A caseless video transmitter has to ride above the flight board of a small quadcopter, but their screw patterns differ. This part joins them. Datum: the middle of the stack, with z = 0 on the spacers that carry this part.

- Four M2 screws rise on a 25.5 mm square through spacers 3 mm across. Nuts, 4 mm across flats, go on top and must be within reach of a socket.
- Video unit: two boards, 26 mm square, 3.4 mm tall together, with corners cut off 15.6 mm from the middle. Tapped M2 posts, 2.6 mm tall with the lower board, stand on a 20 mm square; the screws come from below and are 4 mm long.
- Components hang 1.2 mm below the lower board, within 7.3 mm of the middle along one side and 6.5 mm along the other.
- The unit gives off up to 6 W and is cooled by passing air.
- Build rate: 300 a year.

Two hole patterns, one inside the other, can share a flat frame. It is 26.6 mm square and 1.2 mm thick, with a 16.6 mm window that clears the hanging components by 1 mm and lets air reach them. The 4 mm screws then use the full 2.6 mm of thread in the posts.

Four lugs, 4.4 mm across, stand on the outer pattern. Their inner sides lie 15.8 mm from the middle, just outside the unit's cut corners. They are 4.6 mm tall, level with the upper board, which puts the nuts where a socket can reach them. All eight holes are 2.3 mm, free for M2.

I sinter it in PA12. It insulates the boards from the outer screws, and at 300 a year the lugs and frame come out in one piece without a mould.

The model, in build123d:

```python
"""Video carrier. Takes the video unit's 20 square to the stack's 25.5 square."""

from build123d import *

STACK_SQUARE = 25.5
VIDEO_SQUARE = 20
CARRIER_T, CARRIER_WINDOW, LUG_D, LUG_H = 1.2, 16.6, 4.4, 4.6
VIDEO_W = 26
UP = (Align.CENTER, Align.CENTER, Align.MIN)


def square(side):
    return [(sx * side / 2, sy * side / 2) for sx, sy in ((1, 1), (-1, 1), (-1, -1), (1, -1))]


with BuildPart() as carrier:
    with BuildSketch():
        RectangleRounded(VIDEO_W + 0.6, VIDEO_W + 0.6, 1)
        RectangleRounded(CARRIER_WINDOW, CARRIER_WINDOW, 2, mode=Mode.SUBTRACT)
    extrude(amount=CARRIER_T)
    with Locations(*square(STACK_SQUARE)):
        Cylinder(LUG_D / 2, LUG_H, align=UP)
    with Locations(*square(STACK_SQUARE), *square(VIDEO_SQUARE)):
        Cylinder(1.15, LUG_H, align=UP, mode=Mode.SUBTRACT)

result = carrier.part
```
